- Keep a quadcopter's XT90 battery plug in place at the tail while the battery is plugged in and pulled out.
- From the centreline, y aft, z up from the deck.
- Plug: 21.2 wide, 21 long, 10.2 high, lying on the deck with its mouth at y = 65. Each narrow side has a finger grip 0.9 deep and 7 long, centred 15.5 from the mouth. Two soldered leads leave forward, 11 apart, from solder cups 5.5 in diameter.
- Upright posts: 5 mm in diameter and 18 high, at (±14, 50.5). A cover rests on their tops, and its roof is 18.6 above the deck at the centre.
- Pull when unplugging: 60 N.
- The plug must be replaceable once the cover is off.
- 150 a year.

The two posts flank the plug, so a saddle pressed down over both can hold it without screws of its own. I sinter it in PA12 with 0.4 mm of play round the plug.

The pull is the load that matters. A rib on each inner side enters the plug's finger grip by 0.7 mm over the full 10.2 mm height: 60 / (2 × 0.7 × 10.2) = 4.2 MPa. The ribs lie beside the posts, so the force passes straight into them, and they bring the narrow wall between plug and post up to 1.4 mm.

The sleeves are 12 mm tall with crush ribs at both ends, 0.15 mm into the post. That grip keeps the saddle down, and the cover's roof stops it rising far. A tab on top, 12 mm wide and ending 0.6 mm under the roof, lets fingers pull it off. The front wall is open for the soldered leads.

CAD program (CadQuery, mm):

```python
"""Battery plug holder. A saddle over the XT90, pressed onto the tail standoffs. Two ribs in the plug's finger grips take the pull of unplugging. The deck lies at z = 18.5."""

import cadquery as cq

BELLY = 5
BOTTOM_T, ARM_T, MIDDLE_T = 3, 8, 2.5
ARM_Z = BELLY + BOTTOM_T
PAD_Z = ARM_Z + ARM_T
DECK = PAD_Z + MIDDLE_T
M3_POST_D = 5
PLAY = 0.4  # across a printed seat or sleeve
CRUSH, CRUSH_R, CRUSH_L = 0.15, 0.6, 3  # ribs by which a printed sleeve grips its standoff: interference, radius, length
LEAD_IN = 0.3
TAIL_Y = 65
TAIL_POST, TAIL_POST_L = (14, 50.5), 18
HOLDER_WALL = 1.4
SLEEVE_R = 3.8
XT90_SIZE, XT90_PITCH = (21.2, 21, 10.2), 11  # XT90 battery plug
XT90_GRIP_AT, XT90_GRIP = 15.5, (0.9, 7)  # the finger grips in its narrow sides


def sleeve_bore(diameter, length, post_d):
    """A bore up from the origin with a lead-in at both ends. For a standoff, three tapered crush ribs stand inside each end."""
    r = diameter / 2
    bore = (
        cq.Workplane("XZ")
        .polyline([
            (0, 0), (r + LEAD_IN, 0), (r, LEAD_IN),
            (r, length - LEAD_IN), (r + LEAD_IN, length), (0, length),
        ])
        .close()
        .revolve(360, (0, 0), (0, 1))
    )
    end = CRUSH_L / 2
    rib = (
        cq.Workplane("XZ")
        .polyline([
            (0, -end), (CRUSH_R / 3, -end), (CRUSH_R, CRUSH_R - end),
            (CRUSH_R, end - CRUSH_R), (CRUSH_R / 3, end), (0, end),
        ])
        .close()
        .revolve(360, (0, 0), (0, 1))
        .val()
    )
    for z in (LEAD_IN + end, length - LEAD_IN - end):
        ribs = (
            cq.Workplane("XY", origin=(0, 0, z))
            .polarArray(post_d / 2 - CRUSH + CRUSH_R, 60, 360, 3)
            .eachpoint(lambda loc: rib.moved(loc))
        )
        bore = bore.cut(ribs)
    return bore


width, length, height = (size + PLAY for size in XT90_SIZE)
front, rear = TAIL_Y - length + PLAY / 2, TAIL_Y - 4
posts = [TAIL_POST, (-TAIL_POST[0], TAIL_POST[1])]

holder = (
    cq.Workplane("XY", origin=(0, front - HOLDER_WALL, DECK))
    .box(width + 2 * HOLDER_WALL, rear - front + HOLDER_WALL, height + HOLDER_WALL, centered=(True, False, False))
    .edges("|Z")
    .fillet(1)
)
sleeves = (
    cq.Workplane("XY", origin=(0, 0, DECK))
    .pushPoints(posts)
    .circle(SLEEVE_R)
    .extrude(height + HOLDER_WALL)
)
holder = holder.union(sleeves)

bore = sleeve_bore(M3_POST_D + PLAY, height + HOLDER_WALL, M3_POST_D).translate((*TAIL_POST, DECK))
holder = holder.cut(bore).cut(bore.mirror("YZ"))

# grip, under the canopy's roof
grip = cq.Workplane("XY", origin=(0, TAIL_POST[1], DECK)).box(12, 3, TAIL_POST_L, centered=(True, True, False))
holder = holder.union(grip)

plug = cq.Workplane("XY", origin=(0, front, DECK)).box(width, length, height, centered=(True, False, False))
cups = (  # way for the solder cups
    cq.Workplane("XY", origin=(0, front, DECK))
    .rect(XT90_PITCH + 7, 2 * HOLDER_WALL)
    .extrude(height)
)
finger_grips = (
    cq.Workplane("XY", origin=(0, TAIL_Y - XT90_GRIP_AT, DECK))
    .pushPoints([(width / 2, 0), (-width / 2, 0)])
    .rect(2 * XT90_GRIP[0], XT90_GRIP[1] - PLAY)
    .extrude(height)
)
holder = holder.cut(plug.union(cups).cut(finger_grips))

result = holder
```
